Four identical studs hang a 21 kg inverter on its wall bracket. Two drop into hooks, and two lean against the bracket's edges. All distances run outward from the rail face that the stud is screwed into.

- Rail: aluminium 6063-T6, 8 thick, with an M5 thread right through; nothing may stand out behind it.
- Bracket ear: 3 thick, with a slot 8.4 wide. Its inner face lies anywhere from 0 to 5.5 from the rail, as the heat sink's width varies.
- The stud must not let the ear slip off outward.
- Worst load, with the standard's threefold extra weight, uneven sharing and tipping: 800 N across the axis, at the ear's middle, so up to 7 from the rail.
- Tightened from the outer end, with a common key.
- Outdoors, in rain, for the unit's life.
- 80,000 a year.

The ear's outer face can lie 5.5 + 3 = 8.5 mm out, so the shoulder is 8.5 long. At 10 mm diameter it needs a slot of 10.4 for 0.4 play, where the ear has 8.4. A 14 mm head, 3.5 thick, keeps the ear on, and a 4 mm hexagon socket 3 deep drives it. The M5 shank is 8 long and ends flush with the rail's back.

A relief 4 in diameter and 1.2 long lets the shoulder seat fully on the rail. That matters, because the seat must take the bending: 800 x 7 = 5,600 N mm. The ring from 5 to 9.6 mm stays shut if the stud is tightened to 5,600 / 1.53 = 3.7 kN. Over the relief's 12.6 mm² this is about 290 MPa, and the twist of tightening, at a friction of 0.15, makes it about 390: too much for annealed 304. The stud therefore relies on the strength that cold working adds, and a load test must confirm it.

Cold heading suits both that and 80,000 pieces: the shank is extruded, the head upset round its socket, the relief turned, the thread rolled. Passivated 304 stands the rain.

The rail sets the shoulder's diameter. The ring has 52.7 mm², and under the worst load its edge presses with 2 x 3,700 / 52.7 = 140 MPa, while 6063-T6 yields at about 170. An 8 mm shoulder would fit the ear's slot of 8.4, but would crush the rail: its ring, from 5 to 7.6 mm, has only 25.7 mm² and needs 5,600 / 1.36 = 4.1 kN, so its edge would press with 2 x 4,100 / 25.7 = 320 MPa.

Two changes are therefore asked of the bracket's designer. The ear's slot must grow to 10.4 about the same centre, and its mouth with it, or the studs don't enter. The edges that two of the studs lean against must go back 1 mm toward the wall, or the inverter hangs tilted.

CAD program (build123d, mm):

```python
"""Hanger. Shoulder stud with an M5 thread; the relief lets the shoulder seat on the rail."""

from build123d import *

HANGER_D = 10  # a seat wide enough for the aluminium rail; the ear's slot is to be 10.4
HANGER_SHANK, HANGER_SHOULDER, HANGER_HEAD_D, HANGER_H, HANGER_KEY, HANGER_RELIEF = 8, 8.5, 14, 12, 4, (4, 1.2)
CUT = Mode.SUBTRACT


def turned(*profile):
    """A body of revolution about Z through the corners (radius, z); a third size rounds a corner."""
    with BuildPart() as body:
        with BuildSketch(Plane.XZ) as section:
            Polygon(*[corner[:2] for corner in profile], align=None)
            for radius, z, r in (corner for corner in profile if corner[2:]):
                fillet(section.vertices().sort_by_distance((radius, z))[0], r)
        revolve(axis=Axis.Z)
    return body.part


def hexagon(across_flats, z0, z1):
    with BuildPart() as body:
        with BuildSketch(Plane.XY.offset(z0)):
            RegularPolygon(across_flats / 2, 6, major_radius=False)
        extrude(amount=z1 - z0)
    return body.part


def hanger_head():
    """The corners (radius, z) of the hanger's shoulder and head."""
    r, rim = HANGER_D / 2, HANGER_HEAD_D / 2
    return [(r - 0.2, 0), (r, 0.2), (r, HANGER_SHOULDER - 0.3), (r + 0.3, HANGER_SHOULDER), (rim - 0.3, HANGER_SHOULDER),
            (rim, HANGER_SHOULDER + 0.3), (rim, HANGER_H - 0.5), (rim - 0.5, HANGER_H), (0, HANGER_H)]


neck, neck_l = HANGER_RELIEF[0] / 2, HANGER_RELIEF[1]
with BuildPart() as hanger:
    add(turned((0, -HANGER_SHANK), (2.5, -HANGER_SHANK), (2.5, -neck_l), (neck, -neck_l), (neck, 0), *hanger_head()))
    add(hexagon(HANGER_KEY, HANGER_H - 0.75 * HANGER_KEY, HANGER_H), mode=CUT)

result = hanger.part
```
